A finger turns this piece to trim the angle at which an ankle brace begins to support. It sits in a bay 13.1 mm long in an aluminium wheel 8 mm thick, with 5.8 mm of room on one side of its axis, where the bay's corners have a radius of 1.7 mm, and the other side open, and draws a keyed M5 screw of 0.8 mm pitch along that axis, 2 mm each way from the middle, where the screw's end stands 3.05 mm from the bay's rear wall. That wall takes the cable's pull of up to 1,185 N, while at the front end a 1 mm washer and a wave spring, 1.5 mm high when fitted, keep the setting. It is turned only with the cable slack, must not seize on stainless steel in sweat, and is made 100 times a year.

The length follows from the bay: 13.1 mm less washer and spring leaves 10.6 mm. At the far end of the screw's travel 5.2 mm of full thread is still engaged, more than one diameter.

Brass C360 runs on a stainless screw without seizing, and nickel plating keeps it clean in sweat. The hexagon is 7 mm across flats, so its corners are about level with the faces of the 8 mm wheel, where a finger can catch them. A flange 9 mm across and 0.8 mm thick spreads the cable's pull on the rear wall. It is the untouched skin of 9 mm bar: the hexagon is milled on a slug, which is then tapped M5, parted off and faced. The bay's corner radius begins 4.1 mm from the axis, and a sharp rear edge on the flange, at 4.5 mm, would run 0.05 mm into it and keep the flange from lying flat. That edge therefore has a 0.4 mm chamfer, turned as the end is faced. One turn moves the cable 0.8 mm.

The part in CadQuery (millimetres):

```python
"""Adjuster barrel. Its flange, at z = 0, takes the cable's pull to the pulley's rear lug."""

import math

import cadquery as cq

BAY_W = 13.1
BARREL_AF, BARREL_FLANGE_D, BARREL_FLANGE_T = 7, 9, 0.8
BARREL_FLANGE_BREAK = 0.4  # clears the bay's corner radius, which begins 4.1 from the axis
BARREL_WASHER_T = 1
WAVE_T = 1.5
BARREL_L = BAY_W - BARREL_WASHER_T - WAVE_T
STUD_D = 5


def barrel_hexagon():
    corner = BARREL_AF / 2 / math.cos(math.radians(30))
    angles = [math.radians(a) for a in range(30, 390, 60)]
    points = [(corner * math.cos(a), corner * math.sin(a)) for a in angles]
    return cq.Workplane("XY").polyline(points).close()


flange = (
    cq.Workplane("XY")
    .circle(BARREL_FLANGE_D / 2)
    .extrude(BARREL_FLANGE_T)
    .faces("<Z")
    .edges()
    .chamfer(BARREL_FLANGE_BREAK)
)

result = (
    barrel_hexagon()
    .extrude(BARREL_L)
    .union(flange)
    .faces("<Z")
    .workplane(origin=(0, 0, 0))
    .hole(STUD_D)  # M5
)
```
